If a crimp jams, the user turns this part with the fingertips to swing a ratchet's pawl out of its teeth. Measured from the middle of the pawl, which is 2.1 mm thick, the housing's front wall lies between 1.2 and 2.4 mm and has a 6.6 mm hole, and a post 2.3 mm square, on which the pawl is keyed, comes out through it. The post needs a bearing in that wall, nothing limits the room in front, and 50,000 are made a year.

Fingertips need a rough rim and the post a square hole. Pressing and sintering gives both without machining, so the knob is sintered steel.

The rim is 8.8 mm across with 40 knurls, 0.2 mm deep, which run straight along the pressing direction. The knob is 3.5 mm high, and its last millimetre tapers to a flat top 6.8 mm across, on which the post's end can be riveted.

A spigot of 6.45 mm runs in the 6.6 mm hole and serves as the post's front bearing. It is 1.5 mm long, so it reaches the pawl's face and holds the rim 0.15 mm off the housing.

The 2.4 mm square hole goes right through. At its corners 1.5 mm of wall is left in the spigot, enough for pressed powder.

The model, in CadQuery:

```python
"""Release knob. Turns the pawl clear; its spigot runs in the housing's front wall.

Z points to the front; z = 0 is the rim's underside, 2.55 in front of the pawl's middle.
"""

import math

import cadquery as cq

HOUSING_T = 1.2
HOUSING_GAP = 2.4
HOUSING_Z = HOUSING_GAP / 2 + HOUSING_T
KNOB_D = 8.8
KNOB_H = 3.5
KNOB_Z = HOUSING_Z + 0.15
KNURLS = 40
POST_SQUARE = 2.4
SPIGOT_D = 6.6
PAWL_T = 2.1

knurl_points = []
for k in range(2 * KNURLS):
    r = KNOB_D / 2 - 0.2 * (k % 2)
    a = math.radians(k * 180 / KNURLS)
    knurl_points.append((r * math.cos(a), r * math.sin(a)))

crown = (
    cq.Workplane("XZ")
    .polyline([
        (0, KNOB_H - 1),
        (KNOB_D / 2 - 0.4, KNOB_H - 1),
        (KNOB_D / 2 - 1, KNOB_H),
        (0, KNOB_H),
    ])
    .close()
    .revolve(360, (0, 0, 0), (0, 1, 0))
)

spigot = cq.Workplane("XY").circle((SPIGOT_D - 0.15) / 2).extrude(-(KNOB_Z - PAWL_T / 2))

knob = (
    cq.Workplane("XY")
    .polyline(knurl_points)
    .close()
    .extrude(KNOB_H - 1)
    .union(crown)
    .union(spigot)
    .cut(cq.Workplane("XY").box(POST_SQUARE, POST_SQUARE, 3 * KNOB_H))
)

result = knob
```
